- One of four sloping legs in a crane carriage. They raise the point from which a lifting mast hangs.
- Below: the flat top of a 50 x 50 x 3 mm square tube. The leg's centre line meets it 228 mm from the middle of the trestle.
- Above: the end of a level tube of the same section. The centre lines meet 285 mm higher and 107 mm from the middle.
- All joints are welded.
- Load: about 4 kN along the leg when the mast is stopped hard, in push or pull.
- 240 a year; indoors.

From 228 mm to 107 mm over a rise of 285 mm, the leg leans 23 degrees and measures 310 mm on its centre line. I use the same 50 x 3 mm S235 square tube as its neighbours, so the walls meet edge to edge at the upper joint and weld evenly.

The tube is only mitred on the saw. The foot is cut at 23 degrees to stand flat on the lower tube. The top is cut at 33.5 degrees, half the turn from leg to top tube, so both ends of that joint have the same outline and close each other. The long side is 337 mm and the short side 282 mm.

The section has about 550 mm², so 4 kN along it gives 7 MPa. The leg is powder-coated with the finished carriage.

The model, in build123d:

```python
"""Trestle leg, lying along x with the middle of its centre line at the origin: foot at -x, top at +x, long side at +y."""

import math
from build123d import *

BAR, BAR_WALL, BAR_R = 50, 3, 6
FRAME_Z = 2265
CARRIAGE_TOP = 2625
TRESTLE_LEAN = 23
TRESTLE_RISE = CARRIAGE_TOP - FRAME_Z - 1.5 * BAR
LEG_L = TRESTLE_RISE / math.cos(math.radians(TRESTLE_LEAN))
TRESTLE_MITRE = (90 - TRESTLE_LEAN) / 2
X = Vector(1, 0, 0)
Y = Vector(0, 1, 0)


def facing(origin, z_dir, x_dir=None):
    return Plane(origin, x_dir=x_dir, z_dir=z_dir).location


def square_tube(side, wall, r, length):
    with BuildPart() as tube:
        with BuildSketch():
            RectangleRounded(side, side, r)
            RectangleRounded(side - 2 * wall, side - 2 * wall, r - wall, mode=Mode.SUBTRACT)
        extrude(amount=length)
    return tube.part


length = LEG_L
start = -TRESTLE_LEAN
end = TRESTLE_MITRE

a, b = (BAR * math.tan(math.radians(mitre)) for mitre in (start, end))
with BuildPart() as bar:
    with Locations(facing((-length / 2 - BAR, 0, 0), X, Y)):
        add(square_tube(BAR, BAR_WALL, BAR_R, length + 2 * BAR))
    with BuildSketch():
        Polygon((-length / 2 - a, -BAR), (length / 2 - b, -BAR), (length / 2 + b, BAR), (-length / 2 + a, BAR), align=None)
    extrude(amount=BAR, both=True, mode=Mode.INTERSECT)

result = bar.part
```
